An actuator that raises a table pushes against the base through a 12 mm pin, held by two of these lugs, one each side of its 20 mm wide eye. Take the pin's axis as the origin, x toward the base's cross member and z up.

The cross member is a steel tube that fills x = 42 to 102 mm and z = 19 to 49 mm, with outer corners of 4.5 mm radius. The lug is welded to it. The floor is at z = -26 mm. The actuator's eye has a radius of 13 mm and swings about the pin.

Each lug takes up to 5,100 N, directed toward the tube and 25 degrees downward. As the table rises the force falls to about a third and swings to 83 degrees downward.

It stands close to a wet floor and will be coated with the frame. Yearly need: 2,000.

The force first pushes into the tube's side and later pulls down, away from its underside. One weld line would be bent by one of these, so the lug wraps the tube's lower corner: 50 mm along the underside and 22 mm up the side. A small bevel in the inner corner joins the two edges.

I cut it from 6 mm S355 plate by laser. Pin pressure is 5,100 N / (12 x 6 mm) = 71 MPa. The eye's outer radius is 16 mm, which leaves almost 10 mm of metal round the hole and 10 mm above the floor.

The hole is 12.2 mm and drilled before welding, so that both lugs can be welded on one jig pin and stay in line. Straight flanks run from the nose to the two weld edges and spread the load into them.

CAD program (CadQuery, mm):

```python
"""Base lug."""

import math

import cadquery as cq

CROSS = (60, 30, 3)
CROSS_X, CROSS_Z = 220, 60
LOW_EYE = (148, 26)
LUG_T = 6
LUG_R = 16
PIN_D = 12
LUG_HOLE_D = PIN_D + 0.2  # the lugs are welded on a jig pin


def lug(root):
    """A plate from the eye at the origin to a tube.

    It is drawn flat: y here is the brief's z, and the thickness runs along z.
    Root holds the nose's start angle and sweep in degrees, then the plate's other corners.
    """
    start, sweep = root[0]
    nose = [
        (LUG_R * math.cos(math.radians(a)), LUG_R * math.sin(math.radians(a)))
        for a in (start, start + sweep / 2, start + sweep)
    ]
    return (
        cq.Workplane("XY")
        .moveTo(*nose[0])
        .threePointArc(nose[1], nose[2])
        .polyline(root[1:], includeCurrent=True)
        .close()
        .moveTo(0, 0)
        .circle(LUG_HOLE_D / 2)
        .extrude(LUG_T)
    )


x, z = CROSS_X - CROSS[0] / 2 - LOW_EYE[0], CROSS_Z - CROSS[1] / 2 - LOW_EYE[1]
heel, top = x + CROSS[0] - 8, z + CROSS[1] - 6

result = lug([(120, 160), (heel, z - 8), (heel, z), (x + 2, z), (x, z + 2), (x, top), (x - 5, top)])
```
